The centre pivot of a lift table's lower inner arms is split into two 45 mm bosses, because the oil tank rises between them when the table folds; one part per table, 2,000 a year, must tie the two sides together behind the pivot. The arms' inner faces are 165 mm apart and the bosses start 50 mm from the middle plane; at lift-off each boss is pushed forward with 19 kN at a point 39 mm outside the arm's middle, which tries to splay the pair. Folded, the 84 mm tank lies in the middle; its axis passes below the pivot axis, 34.5 mm from it at the nearest, sloping down to the rear at 26 degrees to the arms, and play and settling can bring it up to 4 mm closer.

The off-centre push twists each arm by 19,000 x 39 = 740 Nm, in opposite directions. A flat plate lying between the arms takes this as bending in its own plane, where it is stiffest.

It is 15 mm S355, laser-cut, 165 mm wide to fit between the arms. Its front edge touches the backs of the bosses, 22.5 mm behind the pivot axis, so it can be welded to the bosses as well as the arms.

A straight front edge would cut about 4 mm into the folded tank. So the plate has a round bay of 50 mm radius that reaches back to 48 mm behind the pivot. This leaves 7 mm to the tank, and a little over 3 mm once play and settling are used up.

The rear edge is 110 mm behind the pivot, so 62 mm of plate remains behind the bay. That is the weakest section: 740,000 / (15 x 62² / 6) = 77 MPa, far below yield, so the bay costs no needed strength.

CAD program (build123d, mm):

```python
"""Bridge plate."""

from build123d import *

HEAVY_BAR = 15
INNER_Y = 90
BETWEEN = 2 * INNER_Y - HEAVY_BAR
CENTRE_BOSS_D = 45
BRIDGE_END = 110
BRIDGE_BAY = 48
BRIDGE_BAY_R = 50


def plate(shape, thickness, holes=()):
    """A flat piece about its middle plane; holes are (x, y, diameter)."""
    with BuildPart() as piece:
        with BuildSketch():
            add(shape)
            for x, y, d in holes:
                with Locations((x, y)):
                    Circle(d / 2, mode=Mode.SUBTRACT)
        extrude(amount=thickness / 2, both=True)
    return piece.part


with BuildSketch() as shape:
    with Locations((-BRIDGE_END, 0)):
        Rectangle(BRIDGE_END - CENTRE_BOSS_D / 2, BETWEEN, align=(Align.MIN, Align.CENTER))
    with Locations((BRIDGE_BAY_R - BRIDGE_BAY, 0)):
        Circle(BRIDGE_BAY_R, mode=Mode.SUBTRACT)

result = plate(shape.sketch, HEAVY_BAR)
```
